The drone's power distribution board has to come down out of the hub for service, and this part carries it. It is screwed up against the underside of the hub plate, over a 108 mm square opening, and drops 30 mm when released.

Measured from the centre of the opening, nose +x:
- the hub plate takes M3 screws from below at (±20, ±60) mm;
- the board, 100 mm square, is held at (±20, ±43) mm, with its underside 8 to 10 mm above this part;
- two 6.5 mm battery leads come up at (18, 11) and (−12, 11) mm and must not chafe.

On its way down it passes between metal blocks 135 mm apart in y. The load is the board and its leads, at up to 11 g in a hard landing. We need 20 a year, for damp outdoor use.

The tray has to span the 108 mm opening and still pass between blocks 135 mm apart. At 130 mm long it does both, with 2.5 mm free at each end.

Its width is 56 mm: the screws and board fixings all lie 20 mm from the centre line, so 8 mm is left outside them. The rest of the board overhangs.

It is a flat piece, laser-cut from 2 mm 6061-T6, tumbled to take off the burrs, and anodised. The four board fixings are 4.2 mm holes for self-clinching standoffs, which stay on the tray when the board is unscrewed. The hub screws have 3.4 mm clearance holes.

Each battery lead gets a 12 mm hole, the size for a grommet with an 8 mm bore, so the 6.5 mm lead never touches a cut edge. A 36 × 26 mm window takes out metal on the side without leads.

CAD program (FreeCAD, mm):

```python
"""Board tray."""

import FreeCAD as App
import Part
from FreeCAD import Vector

M3_CLEAR = 3.4
CLINCH_HOLE = 4.2
GROMMET_HOLE = 12
PLATE = 2
TRAY = (56, 130)
TRAY_SCREWS = (40, 120)
MAIN_Y = 11  # the two main leads run this far off the centre line
POWER_INLETS = [(18, MAIN_Y), (-12, MAIN_Y)]
POWER_HOLES = (40, 86)


def corners(length, width, x=0, y=0):
    return [(x + i * length / 2, y + j * width / 2) for i in (-1, 1) for j in (-1, 1)]


def rounded_plate(length, width, radius, x=0, y=0):
    box = Part.makeBox(length, width, PLATE, Vector(x - length / 2, y - width / 2, 0))
    upright = [e for e in box.Edges if e.BoundBox.ZLength > PLATE / 2]
    return box.makeFillet(radius, upright)


def pierce(shape, points, d):
    return shape.cut([Part.makeCylinder(d / 2, PLATE, Vector(x, y, 0)) for x, y in points])


def windows(shape, rows, radius=6):
    return shape.cut([rounded_plate(length, width, radius, x, y) for x, y, length, width in rows])


tray = rounded_plate(*TRAY, 6)
tray = windows(tray, [(0, -20, 36, 26)])
tray = pierce(tray, corners(*TRAY_SCREWS), M3_CLEAR)
tray = pierce(tray, corners(*POWER_HOLES), CLINCH_HOLE)
tray = pierce(tray, POWER_INLETS, GROMMET_HOLE)

result = tray
Part.show(result)
```
